- Closes the nose or tail of a drone's hull under the canopy's overhang. It shields an air vent and holds a small window.
- Datum: the hull's end wall, y = 0, outward positive; z = 0 at the hull's underside; x from the centre.
- Hull: 49 mm high. Two M3 inserts in its underside at x = ±20, 9 mm inboard of the wall.
- Canopy: its rim lies at z = 50, reaches y = 28 and is 69 mm wide there.
- Arm roots on both sides leave 48 mm either side of centre.
- Tail only: a socket's flange, 52 mm wide and 3 mm thick, lies under the hull from 14 mm inboard of the wall.
- Vent: an 8 mm hole in the wall at z = 14 needs free air but no direct spray.
- Window: a bonded insert, 23.7 × 11.7 mm in front, with a rim 27 × 15 mm behind, centred at z = 32.5.
- Sun, showers, −10 to 40 °C. No load but knocks.
- 4,000 a year.

The panel lives in the sun and carries almost nothing, so I mould it in ASA, which weathers well without paint. It is a shell with 2.2 mm walls, up to 2.7 mm where the sides turn in and only 1.5 to 1.9 mm in the slotted lower face. It is 80 mm wide at the hull and 67 mm at the face. It is 28 mm deep, to end flush with the canopy's rim. Its top stops at 49 mm, 1 mm under that rim.

The mould opens along y, so the sides and the window draft that way. Ten slots at 5 mm pitch, 2.2 mm wide at the top and 2.0 mm at the foot, let air in through the lower face. That face slopes back under the nose, so falling rain doesn't meet it squarely. Driven rain does get through, and slots up to z = 19 would put the middle two straight in front of the vent, which spans z = 10 to 18. So all ten end at z = 8, and level or falling spray passes under the vent; about 150 mm² is open, for a hole of 50 mm². The window sits in a bezel raised by 0.7 mm, and the insert's rim bonds behind it.

Two lugs, about 3 mm thick and joined by a thinner web, reach under the hull to its inserts. Their screw holes lie across the mould's pull, so they are drilled afterwards rather than paid for with slides.

CAD program (CadQuery, mm):

```python
"""End panel."""

import cadquery as cq
import math

DRAFT = 1.0
M3_CLEAR = 3.4
LUG_T = 3  # flanges and ears under an M3x8 screw
BODY_H = 49
PANEL_DEPTH, PANEL_HALF, PANEL_FACE_HALF, PANEL_WALL = 28, 40, 33.5, 2.2
PANEL_CREASE_Z, PANEL_CHIN, PANEL_CORNER_R = 25, 10, 7
PANEL_LUG_X, PANEL_LUG_W, PANEL_SCREW_IN = 20, 49, 9
GRILLE_COUNT, GRILLE_PITCH, GRILLE_W, GRILLE_ZS = 10, 5, 2.4, (0, 8)  # the slots end below the vent, to keep spray off it
WINDOW = (24, 12)
WINDOW_Z = 32.5
BEZEL_HALF, BEZEL_ZS, BEZEL_H = 15, (PANEL_CREASE_Z, 41), 0.7


def slope(angle):
    return math.tan(math.radians(angle))


def quartered(points):
    """A whole outline from its first quarter."""
    half = points + [(-x, y) for x, y in reversed(points)]
    return list(dict.fromkeys(half + [(-x, -y) for x, y in half]))


PANEL_LUG_HOLES = [(side * PANEL_LUG_X, PANEL_SCREW_IN) for side in (1, -1)]


def panel_hull(depth):
    """The nose, from the body's end wall at y = 0 toward -y, so far under its skin."""
    half, face, front, fall = PANEL_HALF - depth, PANEL_FACE_HALF - 0.6 * depth, depth - PANEL_DEPTH, PANEL_DEPTH * slope(DRAFT)
    side = [(half + 0.3, 15), (half - 0.3, front + 13), (face, front)]
    profile = (
        cq.Workplane("YZ")
        .polyline([(0, depth), (0, BODY_H - depth), (front, BODY_H - depth - fall), (front, PANEL_CREASE_Z - 0.6 * depth),
                   (front + PANEL_CHIN - 0.5 * depth, depth + fall)])
        .close()
        .extrude(PANEL_HALF, both=True)
    )
    return (
        cq.Workplane("XY", origin=(0, 0, -1))
        .polyline(side + [(-x, y) for x, y in reversed(side)])
        .close()
        .extrude(BODY_H + 2)
        .edges("|Z")
        .fillet(PANEL_CORNER_R - depth)
        .intersect(profile)
    )


def panel_lug():
    reach, half = PANEL_SCREW_IN + 4.5, PANEL_LUG_W / 2
    plan = (
        cq.Workplane("XY", origin=(0, 0, -2 * LUG_T))
        .polyline(quartered([(half, 0), (half - 0.3, reach + 1)]))
        .close()
        .extrude(3 * LUG_T)
    )
    between = (
        cq.Workplane("XY", origin=(0, 0, -2 * LUG_T))
        .polyline(quartered([(PANEL_LUG_X - 4.5, 0), (PANEL_LUG_X - 4.2, reach + 1)]))
        .close()
        .extrude(2 * LUG_T)
    )
    web = (
        cq.Workplane("YZ")
        .polyline([(reach + 1, 0.2 - LUG_T / 2), (0, -LUG_T / 2), (-reach - 1, 0.2 - LUG_T / 2), (-reach - 1, -2 * LUG_T), (reach + 1, -2 * LUG_T)])
        .close()
        .extrude(half, both=True)
        .intersect(between)
    )
    return (
        cq.Workplane("YZ")
        .polyline([(reach, 0.08 - LUG_T), (reach, -0.15), (0, 0), (0, 1), (-reach, 1), (-3, -LUG_T), (0, -0.07 - LUG_T)])
        .close()
        .extrude(PANEL_LUG_W, both=True)
        .intersect(plan)
        .cut(web)
    )


def panel_moulding():
    bezel = (
        cq.Workplane("XZ", origin=(0, -PANEL_DEPTH, sum(BEZEL_ZS) / 2))
        .placeSketch(cq.Sketch().rect(2 * BEZEL_HALF, BEZEL_ZS[1] - BEZEL_ZS[0]).vertices().fillet(2))
        .extrude(BEZEL_H, taper=15)
    )
    grille = (
        cq.Workplane("ZX", origin=(0, -PANEL_DEPTH, sum(GRILLE_ZS) / 2))
        .rarray(1, GRILLE_PITCH, 1, GRILLE_COUNT)
        .rect(GRILLE_ZS[1] - GRILLE_ZS[0], GRILLE_W)
        .extrude(PANEL_CHIN + 3, taper=DRAFT)
    )
    window = (
        cq.Workplane("XZ", origin=(0, PANEL_WALL - PANEL_DEPTH, WINDOW_Z))
        .placeSketch(cq.Sketch().rect(*WINDOW).vertices().fillet(1))
        .extrude(PANEL_WALL + BEZEL_H, taper=-DRAFT)
    )
    return (
        panel_hull(0)
        .union(panel_lug())
        .union(bezel)
        .cut(panel_hull(PANEL_WALL))
        .cut(grille)
        .cut(window)
    )


screw_holes = (
    cq.Workplane("XY", origin=(0, 0, -2 * LUG_T))
    .pushPoints(PANEL_LUG_HOLES)
    .circle(M3_CLEAR / 2)
    .extrude(2 * LUG_T)
)

result = panel_moulding().cut(screw_holes)
```
